On a steam pot's lid, one sliding bolt must lock the lid to the rim and, while unlocked, hold a vent open; 2,000 a year. From the lid's axis and the lock shaft's height, it slides 6 mm outward to unlock, on a face 30 mm behind the middle, driven by a 17 mm eccentric with 3.6 mm throw that swings 120° over a shaft 162 mm out, and guided by a 6 mm pin 182 mm out and 1.5 mm up; a window up to 10 mm wide and 5 mm high can be cut 7 mm up in the lid's skirt (145 to 148 mm radius), behind which the rim is 138 mm in radius, with a lug to 144.4 mm that starts 17° behind the middle, 3 to 11 mm up; from 7 mm up, the lid's shoulder rounds inward from the skirt with a 26 mm outside radius. The vent's float, 112 mm out and 29.5 mm behind the middle, has a 9.5 mm head with its top 42.2 mm up, and closes by rising 3 mm; a roof lies 50 mm up at 122 mm out, 45 at 140 and 35 at 160, and a forced lid pushes the bolt sideways with 150 N.

Everything lies in one upright plane, so a single outline does all the work: 8 mm 304 plate, laser cut, no bends.

A finger 3.5 mm high passes the skirt. Locked, its tip is 135.8 mm out, which at this distance behind the middle is 139 mm radius: 1 mm clear of the rim and well behind the lug's edge. Drawn back 6 mm it is at 145 mm and clears the lugs. A forced lid shears it with 150 / (3.5 × 8) = 5.4 MPa. The lug meets it at the tip, 6 mm in from the skirt, and bends it with 150 × 6 / (3.5 × 8² / 6) = 24 MPa; 304 yields at about 200 MPa.

An arm arches over the lid's shoulder to a hook. Unlocked, the hook stands 0.6 mm above the float, which therefore cannot rise its 3 mm and close the vent. Locked, it stands 0.8 mm beside the float. A raised float then blocks the hook's way back, so the bolt cannot be drawn under pressure.

The eccentric runs in a slot 17.2 mm wide, open below. A second slot, 6.3 mm high, rides on the pin.

CAD program (build123d, mm):

```python
"""Lock bolt, locked. The origin is on the lock shaft's axis, 162 mm from the lid's: x points outward, y up, and z from the bolt's back face toward the lid's middle."""

from math import cos, radians, sin
from build123d import *

CUT = Mode.SUBTRACT
SEAL_T = 1.5
VENT_X = 112
VENT_Z = 35.5
VALVE_TOP = 3.2
FLOAT_HEAD = 9.5
FLOAT_LIFT = 3
FLOAT_TOP = VALVE_TOP + 2
LOCK_X = 162
LOCK_TURN = 120
SHAFT_D = 6
BLOCK_SCREW = (20, 1.5)
CAM_D = 17
CAM_THROW = 3.6
CAM_ANGLE = 90 + LOCK_TURN / 2
CAM_PLAY = 0.2
BOLT_T = 8
BOLT_PLAY = 0.3
BOLT_TRAVEL = 2 * CAM_THROW * sin(radians(LOCK_TURN / 2)) - CAM_PLAY
FINGER_X, FINGER_Z, YOKE_X, YOKE_TOP, BOLT_BACK = 135.8, (5.5, 9), LOCK_X + CAM_THROW * cos(radians(CAM_ANGLE)) - CAM_D / 2, CAM_THROW + CAM_D / 2 + 0.5, 146
CATCH_X, CATCH_Z = VENT_X - FLOAT_HEAD / 2 - 0.8, VENT_Z + SEAL_T + FLOAT_TOP + 0.6
BOLT = [(CATCH_X - 5, CATCH_Z), (CATCH_X, CATCH_Z), (CATCH_X, CATCH_Z + FLOAT_LIFT), (117.5, CATCH_Z + FLOAT_LIFT), (126, 39.5), (138, 28.5), (BOLT_BACK, 15),
        (BOLT_BACK, FINGER_Z[1]), (FINGER_X, FINGER_Z[1]), (FINGER_X, FINGER_Z[0]), (BOLT_BACK, FINGER_Z[0]), (BOLT_BACK, -5.5),
        (YOKE_X, -5.5), (YOKE_X, YOKE_TOP), (YOKE_X + CAM_D + CAM_PLAY, YOKE_TOP), (YOKE_X + CAM_D + CAM_PLAY, -5.5),
        (189.5, -5.5), (189.5, 8.5), (178, 8.5), (166, 20.5), (150, 32), (134, 43), (118, CATCH_Z + FLOAT_LIFT + 3.4), (CATCH_X - 5, CATCH_Z + FLOAT_LIFT + 3.4)]

with BuildPart() as p:
    with BuildSketch():
        with Locations((-LOCK_X, 0)):
            Polygon(*BOLT, align=None)
        with Locations((BLOCK_SCREW[0] - BOLT_TRAVEL / 2, BLOCK_SCREW[1])):
            SlotCenterToCenter(BOLT_TRAVEL + BOLT_PLAY, SHAFT_D + BOLT_PLAY, mode=CUT)
    extrude(amount=BOLT_T, dir=(0, 0, 1))

result = p.part
```
